A toy figure rolls on four small wheels hidden in its feet, which makes 800,000 wheels a year.

Each one turns on a steel pin, 2 mm across, which lies loose in holes of about 2.15 in the foot. The holes' axis and the middle of the foot's slot are the datum. The slot's side faces are 2.3 either side of the middle, and its roof is 3.4 from the axis. The sole lies 2 below the axis and has to run 1 mm above the table.

The figure weighs at most 80 g, and in a stride two wheels may carry all of it, 0.4 N each. A child pushes it along by hand on tables and floors, with dust and no oil. It should roll freely and not scrape along the slot.

Running dry on steel calls for a slippery plastic, so the wheel is moulded in acetal, with a bore of 2.2 on the 2 mm pin.

The sole's height fixes the diameter: 2 + 1 = 3 mm of radius, so 6 across. That counts no play, though. Under load the foot sinks 0.1 in the wheel's bore and 0.075 in the pin's holes, 0.175 in all. With the sole 2 below the axis, it would run only 0.825 above the table, which misses the 1 mm. A wheel of 6.35 would make that up, but leave just 3.4 - 0.175 - 3.175 = 0.05 to the slot's roof, too little with dust about. So the wheel stays at 6, and the foot's designer is asked to move the pin holes and the slot 0.2 closer to the sole: 3 - 0.175 - 1.8 = 1.025. The roof moves with them, so 0.4 - 0.175 = 0.225 is left above the wheel.

At the hub the wheel is 4 wide, with 0.3 of play on each side. Only a ring round the bore, up to about 4.2 across, has that width; the rest is 0.2 lower on each face. If the wheel drifts sideways, it rubs close to the axis, where friction brakes it least.

The tread is slightly crowned. The mould parts at the crown, and both halves release from there.

At this size even a gate's stub could jam the wheel. A notch 1.6 wide, sunk 0.4 below the hub's face, takes the gate and keeps the mark off both tread and thrust ring.

CAD program (CadQuery, mm):

```python
"""Wheel."""

import cadquery as cq

WHEEL_W = 4
WHEEL_D = 6
WHEEL_GATE_W, WHEEL_GATE_SINK = 1.6, 0.4  # a notch in the hub keeps the gate's stub off the leg
AXLE_D = 2
AXLE_PLAY = 0.2

r, hub = WHEEL_D / 2, (AXLE_D + AXLE_PLAY) / 2

# the tread is slightly crowned; the hub stands proud of it
wheel = (
    cq.Workplane("XZ")
    .polyline(
        [
            (hub, 0),
            (hub, WHEEL_W / 2),
            (hub + 1, WHEEL_W / 2),
            (hub + 1.2, WHEEL_W / 2 - 0.2),
            (r - 0.3, WHEEL_W / 2 - 0.2),
            (r - 0.04, WHEEL_W / 2 - 0.45),
            (r, 0),
        ]
    )
    .mirrorX()
    .revolve(360, (0, 0), (0, 1))
)

gate = (
    cq.Workplane("XY", origin=(0, 0, WHEEL_W / 2 - WHEEL_GATE_SINK))
    .box(WHEEL_D, WHEEL_GATE_W, WHEEL_W, centered=(False, True, False))
)

result = wheel.cut(gate)
```
